Two suspension springs in a small robot push upward, and this part holds them down. 200 a year.

Take the machine's middle as x 0; everything lies on one line across it. Two posts, 12 in diameter with M6 threads in their ends, stand at x ±83. The springs' upper seats, 28 in diameter, are at x ±108, each held by an M6 screw from above. Posts and seats meet the part from below in one plane. The electronics shelf lies on top and is fixed with M4 screws at x ±62.

Each spring gives 76 N at rest and 130 N at full travel. If the loaded robot rests on its drive wheels alone, each spring and the bump stop inside it together bring 290 N. Mudguards stand at x ±130. Dry, indoors.

The springs stand 25 outside the posts, so the part is a beam with two short overhangs. At the post's hole the section is 24 wide less 6.6, and 8 thick. There 290 N x 25 gives 7.3 N m and 39 MPa, far below the yield of 6061-T6.

Aluminium plate needs no coating, and 8 of thickness gives the shelf's M4 screws a full thread without nuts. It is laser cut, drilled, tapped and tumbled.

The bar is 24 wide and swells to 30 round at each end, so that the 28 seats bear on their whole face. Its ends reach x ±123 and leave 7 to the mudguards. One straight piece across both posts also lets the two springs balance each other, and the posts see mostly pull.

The model, in CadQuery:

```python
"""Spring bridge."""

import cadquery as cq

CLEAR = {3: 3.4, 4: 4.5, 5: 5.5, 6: 6.6}  # ISO 273 clearance holes
WASHER = {3: (7, 3.2, 0.5), 4: (9, 4.3, 0.8), 16: (30, 17, 3)}  # ISO 7089
CHEEK_X = 83
CHEEK_T = 12
BUSH_WALL = 1
CARRIER_T = 30
BRIDGE_W, BRIDGE_T, BRIDGE_END_D = 24, 8, 30  # lies across the shelf posts and bears both springs
CARRIER_X = CHEEK_X + CHEEK_T / 2 + WASHER[16][2] + BUSH_WALL + CARRIER_T / 2
SHELF_SCREW_X = 62


def both(x, *ys):
    """Places on the left, then the same on the right."""
    return [(side * x, y) for side in (1, -1) for y in ys]


bridge = (
    cq.Workplane("XY")
    .rect(2 * CARRIER_X, BRIDGE_W)
    .extrude(BRIDGE_T)
    .pushPoints(both(CARRIER_X, 0))
    .circle(BRIDGE_END_D / 2)
    .extrude(BRIDGE_T)
    .faces(">Z")
    .workplane(origin=(0, 0, BRIDGE_T))
    .pushPoints(both(CARRIER_X, 0) + both(CHEEK_X, 0))
    .hole(CLEAR[6])
    .faces(">Z")
    .workplane(origin=(0, 0, BRIDGE_T))
    .pushPoints(both(SHELF_SCREW_X, 0))
    .hole(4)  # tapped
)

result = bridge
```
